A camera head hangs from a cardan joint and swings freely. Your piece rides on the head and ends the swing softly at 45° or a little more, in every direction. All heights are from the cardan's centre. Above it, fixed to the carrier, is a rubber ring, 108 mm outside and 76 inside, with its lower face at +27 mm. Below, the joint's foot, 66 × 32 mm, ends at −47 mm, with four M5 threads at ±28 and ±9 mm; the neck plate, with a 44 mm window, is clamped under your piece by the same screws. Four pins lie on the two level axes, with heads 32 mm across ending 39.5 mm out; they should draw out sideways with your piece in place. An emergency stop presses about 6 kN in all into the rubber, by estimate. Outdoors. 12 a year.

The stop must meet the rubber flat, or its edge would cut in. I turn a bowl 108 mm across and 38 mm high with a 5 mm, 45° lip. When the head swings 45° toward a lip, both its edges reach 26.9 mm, just at the ring. Along a pin axis the notches take the lip away, and two horns strike with their ends. Sharp corners would touch at about 48°, tilted some 14° to the rubber, and cut in. So I round the horns' ends to 3 mm, along the lip's slope. They touch at about 49°, on two rounded noses and not on the flat of the lip.

The floor is 2 mm thick and clamps between joint and neck plate. From there the wall flares outward.

Four notches, 36 mm wide and 22 deep, let the 32 mm pin heads out and leave four horns on the diagonals. A diagonal blow lands on one horn alone. The flared wall is 6 mm thick, so 6 kN at 11.2 mm from the horn's root, on about 37 × 6²/6 = 222 mm³, gives about 300 MPa. So it is 7075, which yields near 500 MPa. A 4.4 mm wall would have only 119 mm³ there; 6 kN at 10.5 mm would put about 530 MPa on it and could bend it. Along a pin axis two horns share the blow, but each takes its 3 kN at one end. If only the nearer half of the root bears it, with 111 mm³, that is again about 300 MPa. Paint keeps the weather off.

The part in build123d (millimetres):

```python
"""Stop crown."""

from collections import namedtuple
from functools import cache
from build123d import *

YOKE_L = 66
CROWN_D, CROWN_H, CROWN_WALL, CROWN_LIP, CROWN_FLOOR, CROWN_NOTCH = 108, 38, 6, 5, 2, (36, 22)
NECK_WINDOW, HORN_R = 44, 3      # the horns' ends are rounded, so that they don't cut the rubber
UP = (0, 0, 1)
CLEARANCE = {3: 3.4, 4: 4.5, 5: 5.5, 6: 6.6, 8: 9, 10: 11, 12: 13.5}
Holes = namedtuple("Holes", "kind d out points depth blind head sunk pitch", defaults=(False, 0, 0, 0))


def drilled(d, out, points, depth, blind=False):
    return Holes("drill", d, out, tuple(points), depth, blind)


def clear(m, out, points, depth):
    return drilled(CLEARANCE[m], out, points, depth)


def pilot_hole(h):
    """Diameter and full depth of the drill that opens a hole."""
    if h.kind == "tap":
        return round(h.d - h.pitch, 2), h.depth + 3 * h.pitch * h.blind
    return (h.d - 0.2, h.depth + h.blind) if h.kind == "ream" else (h.d, h.depth)


def on(z, points):
    return [(p[0], p[1], z) for p in points]


def corners(w, h, x=0, y=0):
    return [(x + i * w / 2, y + j * h / 2) for i in (-1, 1) for j in (-1, 1)]


def outline(*points):
    """A polygon; a third number rounds that corner."""
    with BuildSketch() as shape:
        turning = sum(a[0] * b[1] - b[0] * a[1] for a, b in zip(points, points[1:] + points[:1]))
        Polygon(*[p[:2] for p in (points if turning > 0 else points[::-1])], align=None)
        for x, y, r in [p for p in points if len(p) == 3]:
            fillet(shape.vertices().sort_by_distance((x, y, 0))[0], r)
    return shape.sketch


def profile(*points):
    """Half the section of a round piece, from (diameter, z); a third number chamfers that corner."""
    at, rim = [Vector(p[0] / 2, p[1]) for p in points], []
    for k, p in enumerate(points):
        rim += [at[k] + (q - at[k]).normalized() * p[2] for q in (at[k - 1], at[(k + 1) % len(at)])] if len(p) == 3 else [at[k]]
    return Plane.XZ * outline(*[(v.X, v.Y) for v in rim])


@cache
def hole_shape(h):
    d, deep = pilot_hole(h)
    mouth = {"sink": [(h.head, 0), (d, (d - h.head) / 2)], "bore": [(h.head, 0), (h.head, -h.sunk), (d, -h.sunk)]}.get(h.kind, [(h.d, 0)])
    foot = [(d, -h.depth), (d, -deep)] if deep > h.depth else []
    with BuildPart() as hole:
        revolve(profile((0, 0), *mouth, (h.d, -h.depth), *foot, (0, -deep - 0.3 * d * h.blind)), Axis.Z)
    return hole.part


def drill(table):
    for h in table.values():
        add([Plane(p, z_dir=h.out) * hole_shape(h._replace(out=UP, points=())) for p in h.points], mode=Mode.SUBTRACT)


YOKE_POINTS = corners(YOKE_L - 10, 18)
CROWN_HOLES = {"screws": clear(5, UP, on(CROWN_FLOOR, YOKE_POINTS), CROWN_FLOOR)}


@cache
def make_stop_crown():
    """Four horns, whose lips lie flat on the rubber ring when the head has swung 45 degrees toward them.
    z = 0 is the floor's underside, 49 below the cardan's centre."""
    bore, (wide, deep) = CROWN_D - 2 * CROWN_WALL, CROWN_NOTCH
    # a notch's mouth, seen along the lip's slope: beside it the lip falls away by 1 in 4; it is 0.1 narrower a side, to cross the notch's walls cleanly
    half, rim = wide / 2 - 0.1, (CROWN_D ** 2 - wide ** 2) ** 0.5 / 2
    mouth = outline((-half, -6), (half, -6), (half, 0, HORN_R), (half + 20, -5), (half + 20, 5), (-half - 20, 5), (-half - 20, -5), (-half, 0, HORN_R))
    slope = Plane((rim, 0, CROWN_H - CROWN_LIP), x_dir=(0, 1, 0), z_dir=(1, 0, -1))
    with BuildPart() as crown:
        revolve(profile((NECK_WINDOW, 0), (92, 0, 0.5), (92, 5), (CROWN_D, 22), (CROWN_D, CROWN_H, CROWN_LIP), (bore, CROWN_H, 0.5), (bore, 24), (76, CROWN_FLOOR), (NECK_WINDOW, CROWN_FLOOR)), Axis.Z)
        with BuildSketch(Plane.XY.offset(CROWN_H)):
            Rectangle(wide, 2 * CROWN_D)
            Rectangle(2 * CROWN_D, wide)
        extrude(amount=-deep, mode=Mode.SUBTRACT)
        for a in range(0, 360, 90):
            extrude(Rot(0, 0, a) * (slope * mouth), 20, both=True, mode=Mode.SUBTRACT)
        drill(CROWN_HOLES)
    return crown.part


result = make_stop_crown()
```
